The hull-side plate of a track frame; 300 a year. Datum: y rearward, z up from ground, mm.

- M10 bolts: (-385,164) (-385,228) (-325,232) (-205,167) (-205,212) (-167.7,220.9) (-92,205) (-39,158) (-39,196) (18,160) (98,160) (155,158) (155,196) (280.4,166.8) (321.9,144.7); to the hull (-167,184) (-133,184) (-150,153) (41,184) (75,184) (58,153), with 10 mm dowels (-150,184) (58,184).
- Sprocket hub, 56.06 seat, 4.2 long, (406,100): 4 kN, reversing. Top hub, 36, (75,297): always pressed down. Drive tube, 56, (237.8,189.4).
- Idler block, 37 square, corners 10, slides from (-434,196) to (-408,196) and stops there. Side load 700 N, shared with a second plate.
- Block tabs: 20×10 at (-266,235), 10×20 at (-294,196).
- Spanner access to an M10 nut moving from (-347,196) to (-321,196).
- Room: a belt with 20 mm inner lugs round wheels of 140 (-418,196), 124 (-311,82), 160 (406,100), 104 (75,297). The 140 wheel moves with the idler block. The lugs run beside the plate: their near sides are level with its hull-side face at the belt, and 5 off it at their tips. Suspension links below rise to z=122.
- Mud, water.

So many holes in one plane suit a laser-cut plate: 5 mm aluminium 6061-T6. Only two places need better than a laser edge. The sprocket hub's seat is bored to 56 for a press fit, since its load reverses; 4 kN on 56 × 4.2 mm is 17 MPa. The idler's slot is milled to 63 × 37.4, so its ends stop the block after 26 of travel. Both stay unpainted.

Everything else has clearance. Bolt and dowel holes are 10.5, the tube's hole 58, the tab slots 20.5 × 10.5. The top hub's hole is 36.5, which is enough because that hub is always pressed one way.

A window of 52 × 44 lets a spanner follow the nut. With the idler at y = -418, the outline stays at least 24 inside the belt, 4 clear of the lugs. With the idler right back, at -408, the front edge is only 18 inside, so the lugs' tips reach 2 past it. They then pass 5 × 18/20 = 4.5 beside the plate, and a track that wanders further than that rubs on it. Its lower edge at z = 128 passes 6 above the suspension links. There is also an opening of 110 × 30 near the upper edge.

CAD program (build123d, mm):

```python
"""Inner frame plate, drawn flat: X is the brief's y, and Y its z."""

import math
from build123d import *

def polar(radius, angle, centre=(0, 0)):
    return centre[0] + radius * math.cos(math.radians(angle)), centre[1] + radius * math.sin(math.radians(angle))


def turned(point, angle, centre=(0, 0)):
    """A point given about centre, in axes that are turned by angle."""
    return polar(point[1], angle + 90, polar(point[0], angle, centre))


CUT = 0.5  # clearance of a laser-cut hole or slot round what goes through it
TUBE_Z = 142
CROSS_Y = (-150, 58)
PAD_SCREWS, PAD_DOWEL = [(-17, 42), (17, 42), (0, 11)], (0, 42)
BELT_T = 9
TREAD_H = 11
RUN_Z = BELT_T + TREAD_H
SPROCKET_D = 160
IDLER, TOP = (-418, 196), (75, 297)
SPROCKET = (406, RUN_Z + SPROCKET_D / 2)
HUB_D = 36
PLATE = 5
PLATE_HOLE = 10 + CUT
DOWEL_D = 10
BOSS_R = 19
LEAD_PIVOT, LEAD_SWING, LEAD_STOP_R = (-205, 167), 7, 45
LEAD_SPRING_Y = -266
LEAD_PAD_Z = 138
LEAD_BUFFER_UP = 58
BOGIE_Y = CROSS_Y[1]
CRANK_Y = 40
CRANK_Z = 160
DROOP_STOP = (57, 36)
BUMP_STOP = (57, -2)
BUFFER_D, BUFFER_SQUEEZE = 28, 2.5  # a polyurethane bush on a sleeve ends each arm's bump
SPRINGS = {"bogie": (5, 10, 105, 116), "leading": (6.5, 5, 70, 81), "idler": (6.5, 5, 60, 71)}  # wire, active coils, fitted and free length
FITTED = {name: sizes[2] for name, sizes in SPRINGS.items()}
SEAT_T = 5
WIND_UP = 12
BLOCK_T = 10
BLOCK_TAB = 20
SPRING_BLOCK = (LEAD_SPRING_Y, LEAD_PAD_Z + 2 * SEAT_T + FITTED["leading"] + WIND_UP + BLOCK_T / 2)
TENSION_RANGE = (-16, 10)
JACK_BLOCK = (-294, IDLER[1])
SLIDER_W = 37
SLIDER_CORNER = 10
SLIDER_PLAY = 0.4
SPANNER_WINDOW, SPANNER_Y = (52, 44), -331
SPROCKET_HUB_D = 56
CHAIN_PITCH = 12.7
CHAIN_SLOPE = 28
CHAIN_SPAN = 15 * CHAIN_PITCH
DRIVE = polar(-CHAIN_SPAN, -CHAIN_SLOPE, SPROCKET)
CASE_AT = polar(CHAIN_SPAN / 2, -CHAIN_SLOPE, DRIVE)
CARRIER_POSTS = [(-47, 0), (0, 0)]
DRIVE_TUBE_D = 56


def on_crank(way, point):
    return BOGIE_Y + way * (CRANK_Y + point[0]), CRANK_Z + point[1]


LEAD_STOP = polar(LEAD_STOP_R, 90, LEAD_PIVOT)
LEAD_BUFFER = turned((BOSS_R + BUFFER_D / 2 - BUFFER_SQUEEZE, LEAD_BUFFER_UP), -LEAD_SWING, LEAD_PIVOT)
TIE = (-92, 205)
FORK_TIE_Y, FORK_TIE_UP = -385, 32  # a tie above and below the idler's spring makes both plates carry a side load on the idler
FORK_TIES = [(FORK_TIE_Y, IDLER[1] + s * FORK_TIE_UP) for s in (-1, 1)]
PIVOTS = [LEAD_PIVOT, on_crank(-1, (0, 0)), on_crank(1, (0, 0))]
BOSS_BOLTS = PIVOTS[:2]
SKIRT_BOLTS = [on_crank(1, DROOP_STOP), on_crank(1, BUMP_STOP)]
CARRIER_BOLTS = [turned(p, -CHAIN_SLOPE, CASE_AT) for p in CARRIER_POSTS]
PLAIN_BOLTS = [(-325, 232), LEAD_STOP, LEAD_BUFFER, TIE, on_crank(-1, DROOP_STOP), on_crank(-1, BUMP_STOP), PIVOTS[2], *FORK_TIES]
MOUNT_BOLTS = [turned(q, 0, (y, TUBE_Z)) for y in CROSS_Y for q in PAD_SCREWS]
MOUNT_DOWELS = [turned(PAD_DOWEL, 0, (y, TUBE_Z)) for y in CROSS_Y]
FRAME_BOLTS = BOSS_BOLTS + SKIRT_BOLTS + CARRIER_BOLTS + PLAIN_BOLTS + MOUNT_BOLTS


def rounded(points, radius=0):
    """A polygon; a third figure of a point is the radius of that corner."""
    with BuildSketch(mode=Mode.PRIVATE) as sketch:
        with BuildLine():
            Polyline([p[:2] for p in points], close=True)
        make_face()
        for p in points:
            if r := p[2] if len(p) > 2 else radius:
                fillet(sketch.vertices().sort_by_distance((*p[:2], 0))[0], r)
    return sketch.sketch


def holes(points, d):
    with Locations(*points):
        Circle(d / 2, mode=Mode.SUBTRACT)


def idler_slot():
    """The way of a slider; its ends are the tensioner's stops."""
    with BuildSketch(mode=Mode.PRIVATE) as sketch:
        with Locations((IDLER[0] + sum(TENSION_RANGE) / 2, IDLER[1])):
            RectangleRounded(SLIDER_W + TENSION_RANGE[1] - TENSION_RANGE[0], SLIDER_W + SLIDER_PLAY, SLIDER_CORNER)
    return sketch.sketch


inner = True

outline = [(-459, 172, 22), (-330, 128, 20), (300, 128, 30), (400, 45, 42), (470, 110, 42), (262, 231, 60),
           (72, 330, 28), (25, 290, 30), (-280, 261, 30), (-402, 239, 30), (-459, 220, 22)]
with BuildPart() as p:
    with BuildSketch():
        add(rounded(outline))
        holes(FRAME_BOLTS, PLATE_HOLE)
        holes([TOP], HUB_D + CUT)  # the track always presses this hub down
        holes([SPROCKET], SPROCKET_HUB_D)  # H7: the sprocket's pull reverses, so its hub is pressed in
        holes([DRIVE], DRIVE_TUBE_D + 2)
        add(idler_slot(), mode=Mode.SUBTRACT)
        for at, angle in ((SPRING_BLOCK, 0), (JACK_BLOCK, 90)):
            with Locations(at):
                Rectangle(BLOCK_TAB + CUT, BLOCK_T + CUT, rotation=angle, mode=Mode.SUBTRACT)
        with Locations((SPANNER_Y, IDLER[1])):  # the jack nut moves with the idler, so a spanner always reaches it behind the discs
            RectangleRounded(*SPANNER_WINDOW, 4, mode=Mode.SUBTRACT)
        with Locations((-95, 243)):
            SlotOverall(110, 30, rotation=5, mode=Mode.SUBTRACT)
        if inner:
            holes(MOUNT_DOWELS, DOWEL_D + CUT)
    extrude(amount=PLATE)

result = p.part
```
